Eight of these sheets, bonded together, make the 3 mm high, nine-tooth stator of a miniature outrunner motor; at four motors an aircraft that comes to 48,000 a year. The stack is glued onto a 5 mm tube, and twelve magnets circle it on an 11.4 mm inner diameter at up to 55,000 rpm. Each tooth gets 0.1 mm of insulation and then 16 turns of wire, 0.2 mm over its enamel, in two layers of eight that start 3.25 mm from the axis. The teeth must line up from sheet to sheet, and the press shop has no suitable strip thinner than 0.35 mm.

Twelve magnets at 55,000 rpm reverse the flux at 6 x 917 = 5,500 Hz, so thin electrical steel is essential. Thinner than 0.35 mm would lose less, but that is the thinnest strip available. It comes with bonding varnish on both faces, so heat and pressure join the stack, with no other glue.

The 11 mm rim leaves a 0.2 mm air gap. Teeth are 1 mm wide. With insulation and two layers of wire each becomes 2 mm, and at the coil's inner end each tooth has 2 x 3.25 x tan 20° = 2.4 mm of room, so neighbouring coils clear. The rim opens 1 mm between teeth to let the wire in.

The yoke is about 0.56 mm deep, a little over half a tooth, because each tooth's flux splits two ways there. A 0.6 mm notch in the 5.04 mm bore fits a keyed mandrel and lines up the sheets. It sits under a tooth, where it leaves 0.50 mm of steel to the slots' corners, still half a tooth; under a slot it would thin the yoke to 0.26 mm. This quantity suits a progressive die.

The model, in build123d:

```python
"""Lamination."""

from math import cos, radians, sin, tan
from build123d import *

TUBE_D = 5
BOND = 0.04  # play on the diameter of a bonded seat
STATOR_D, TEETH, TOOTH_W, YOKE_D, SHOE_T, SLOT_GAP, SLOT_R = 11, 9, 1, 6.2, 0.45, 1, 0.2
SHEET_T = 0.35
NOTCH_D = 0.6  # in the bore, for the key of the stacking mandrel


def rounded(corners):
    """A face through corners (x, y, radius), each rounded by its radius."""
    points, turns = [Vector(x, y) for x, y, _ in corners], []
    for k, (_, _, radius) in enumerate(corners):
        back, ahead = ((points[(k + step) % len(points)] - points[k]).normalized() for step in (-1, 1))
        reach = radius / tan(radians(back.get_angle(ahead)) / 2)
        turns.append((points[k] + back * reach, points[k] + ahead * reach, -back))
    with BuildSketch() as face:
        with BuildLine():
            for (start, end, heading), following in zip(turns, turns[1:] + turns[:1]):
                if start != end:
                    TangentArc(start, end, tangent=heading)
                Line(end, following[0])
        make_face()
    return face.sketch


def stator_slot():
    """Corners (x, y, radius) of the slot between two teeth, lying along +x and running out past the rim."""
    half = radians(180 / TEETH)
    flank = lambda along: (along * cos(half) + TOOTH_W / 2 * sin(half), along * sin(half) - TOOTH_W / 2 * cos(half), SLOT_R)
    upper = [flank(YOKE_D / 2), flank(STATOR_D / 2 - SHOE_T), (STATOR_D / 2 - SHOE_T, SLOT_GAP / 2, SLOT_R), (STATOR_D / 2 + SHOE_T, SLOT_GAP / 2, SLOT_R)]
    return [(x, -y, r) for x, y, r in upper] + upper[::-1]


def stator_plan(stock=0):
    """Nine teeth on a yoke; stock narrows the slots."""
    with BuildSketch() as plan:
        Circle(STATOR_D / 2)
        slot = rounded(stator_slot())
        with PolarLocations(0, TEETH, 180 / TEETH):
            add(offset(slot, -stock, mode=Mode.PRIVATE) if stock else slot, mode=Mode.SUBTRACT)
    return plan.sketch


with BuildPart() as sheet:
    extrude(stator_plan(), SHEET_T)
    Hole((TUBE_D + BOND) / 2)
    with Locations(((TUBE_D + BOND) / 2, 0)):
        Hole(NOTCH_D / 2)

result = sheet.part
```
